Each robot has six pivot openings that must be closed against dust and hose water and must keep their grease in; that makes 360 closures a year.

- Four openings are bearing seats of 67.98 mm bore. The bearing's outer ring lies 9 mm below the face. A 54 mm retainer stands 8 mm proud of the bearing and swings relative to the opening.
- Two openings are 68.00 mm bores, 16 mm deep, with a 54 mm pin head that ends 8 mm below the face.
- The flat face around the opening is 84 mm across at the tightest place, where it lies in a recess.
- The closure goes on last. Nothing but the bearing's rollers then backs the seat, so no press force is allowed.
- Grease pressure may reach 1 bar.
- It must come off again for service without damage to the seat.

With no press force allowed, the cap slips in by hand and is bonded with a retaining compound that can be taken apart. Its spigot is 67.90 mm, which leaves 0.08 to 0.10 for the bond. The spigot is 8.7 mm long, but its 0.6 mm chamfer and the 0.8 mm lead-in at the mouth of the seat hold nothing, so the bond is 7.3 mm long and has about 1,560 mm². At 3 MPa that holds 4.7 kN, while 1 bar of grease pushes with only 0.36 kN.

The spigot stops 0.3 mm short of the bearing ring, so the rim always seats on the face. It is bored to 58 mm and passes around the 54 mm retainer or pin head. One shape therefore serves both kinds of opening.

I turn it from aluminium bar, spigot first. The rim is 78 mm across, which fits the 84 mm recess, and 4 thick, with a groove 1.5 mm wide underneath that takes two levers for removal. Paint goes on the outside only, since the bond needs bare metal.

The part in FreeCAD (millimetres):

```python
"""Eye cap."""

import FreeCAD as App
import Part
from FreeCAD import Vector

BOND, CAP_GAP = 0.1, 0.3   # the bonded eye caps slip in by hand, so that no press force goes through the rollers, and end short of the cup
ROD_BEARING = (40, 68, 38)     # matched pair of 32008 tapered roller bearings
EYE_LIP = 9
CHAMFER = 0.6                  # lead-in on every edge


def turned(profile):
    """A solid of revolution about z from (radius, z) corners."""
    points = [Vector(r, 0, z) for r, z in profile]
    face = Part.Face(Part.makePolygon(points + points[:1]))
    return face.revolve(Vector(0, 0, 0), Vector(0, 0, 1), 360)


def stepped(start, steps, sign):
    """Corners of a stepped outside (sign 1) or bore (-1), with a chamfer on each edge that stands out."""
    points, z = [], start
    for k, (d, length) in enumerate(steps):
        r = d / 2
        before = k == 0 or sign * (d - steps[k - 1][0]) > 3 * CHAMFER
        after = k == len(steps) - 1 or sign * (d - steps[k + 1][0]) > 3 * CHAMFER
        points += [(r - sign * CHAMFER, z), (r, z + CHAMFER)] if before and d else [(r, z)]
        z += length
        points += [(r, z - CHAMFER), (r - sign * CHAMFER, z)] if after and d else [(r, z)]
    return points


def cap(d, thick, seat, deep, fit):
    """Pressed or bonded into a seat; z = 0 is the face that it lies on. The groove under its rim takes two levers."""
    outside = [(seat + fit, deep), (d - 6, 1.5), (d, thick - 1.5)]
    inside = [(seat - 10, deep), (0, thick)]
    return turned(stepped(-deep, outside, 1) + stepped(-deep, inside, -1)[::-1])


result = cap(78, 4, ROD_BEARING[1], EYE_LIP - CAP_GAP, -BOND)
Part.show(result)
```
